Please draw the cover for the back of a motor that sticks out of a robot's wrist. It keeps chips off the plugs and the leads.

Everything is measured backward from the housing's milled rear face. The face is 174 across with a 138 opening and four M6 threads, 14 deep, on a 157 circle. The motor's rear end fits a 112 circle and lies at 33. Its sockets are on its side, 70 in front of the face. A grommet in the middle of its rear end stands out to 37, and the leads arch back to 58 before they turn into it.

The whole wrist tilts about an axis 70 in front of the face. It has a free radius of 185 round that axis and 190 of width between two cheeks. The cover comes off whenever the plugs are serviced. Weight here counts against the robot's payload. 300 a year.

A light, deep cup with a flange is wanted, and for 300 a year a sand casting in A356 aluminium needs only a simple pattern.

The cup is 70 high with a roof of 6, so there is 64 inside, 6 more than the leads need. Its wall is 6.3 thick at the roof and 6.6 at the flange, and leans in by 3 mm over its height, inside and out, so the pattern draws. Inside it is 126 to 132 across, clear of the motor all round. The rear edge is rounded to a radius of 24, which keeps the corner about 148 from the tilt axis.

The flange is 10 thick and matches the housing's 174. Apart from the screw holes and their seats, only its face is milled. The wall starts at a radius of 72 and the screws stand at 78.5, so an M6 head just passes beside it. Each head sits on a spot face 11 across and 2 deep, because the cast surface is not flat enough to clamp on.

The part in FreeCAD (millimetres):

```python
"""Motor cap. The origin lies on the tilt axis and x points forward: the housing's rear face is at x = -70, and the cap reaches back to x = -140."""

import math
import FreeCAD as App
import Part
from FreeCAD import Vector

STOCK = 3  # on cast faces that are machined
SPOT_FACE = 2  # depth of the cut seat under a screw's head on a casting
CLEAR = {6: 6.6}
AXIS = Vector(1, 0, 0)


def ring(count, circle):
    """Places on a bolt circle, half a step off the first axis."""
    angles = [math.radians(180 / count + 360 * k / count) for k in range(count)]
    return [(circle / 2 * math.cos(angle), circle / 2 * math.sin(angle)) for angle in angles]


def revolved(profile):
    """A profile of (radius, level[, corner radius]) turned about the x axis."""
    points = [Vector(p[1], p[0], 0) for p in profile]
    edges, starts, ends = [], [], []
    for k, corner in enumerate(points):
        start = end = corner
        if len(profile[k]) > 2:
            radius = profile[k][2]
            back = (points[k - 1] - corner).normalize()
            on = (points[(k + 1) % len(points)] - corner).normalize()
            half = back.getAngle(on) / 2
            start = corner + back * (radius / math.tan(half))
            end = corner + on * (radius / math.tan(half))
            middle = corner + (back + on).normalize() * (radius / math.sin(half) - radius)
            edges.append((k, Part.Arc(start, middle, end).toShape()))
        starts.append(start)
        ends.append(end)
    arcs = dict(edges)
    outline = []
    for k in range(len(points)):
        if k in arcs:
            outline.append(arcs[k])
        outline.append(Part.LineSegment(ends[k], starts[(k + 1) % len(points)]).toShape())
    return Part.Face(Part.Wire(outline)).revolve(Vector(0, 0, 0), AXIS, 360)


TILT_REAR = -70
CAP_END = -140
CAP_SCREWS, CAP_FLANGE = ring(4, 157), 10


def motor_cap_casting():
    return revolved([
        (0, CAP_END),
        (69, CAP_END, 24),
        (72, TILT_REAR - CAP_FLANGE),
        (86.5, TILT_REAR - CAP_FLANGE),
        (87, TILT_REAR + STOCK),
        (66, TILT_REAR + STOCK),
        (63, CAP_END + 6, 18),
        (0, CAP_END + 6),
    ])


blank = motor_cap_casting()

# Faces and bores first, then the holes.
piece = blank.cut(Part.makeCylinder(190 / 2, STOCK + 1, Vector(TILT_REAR, 0, 0), AXIS))
for y, z in CAP_SCREWS:
    piece = piece.cut(Part.makeCylinder(CLEAR[6] / 2, 12, Vector(TILT_REAR - 12, y, z), AXIS))
    piece = piece.cut(Part.makeCylinder(11 / 2, SPOT_FACE, Vector(TILT_REAR - CAP_FLANGE, y, z), AXIS))  # DIN 974

result = piece
Part.show(result)
```
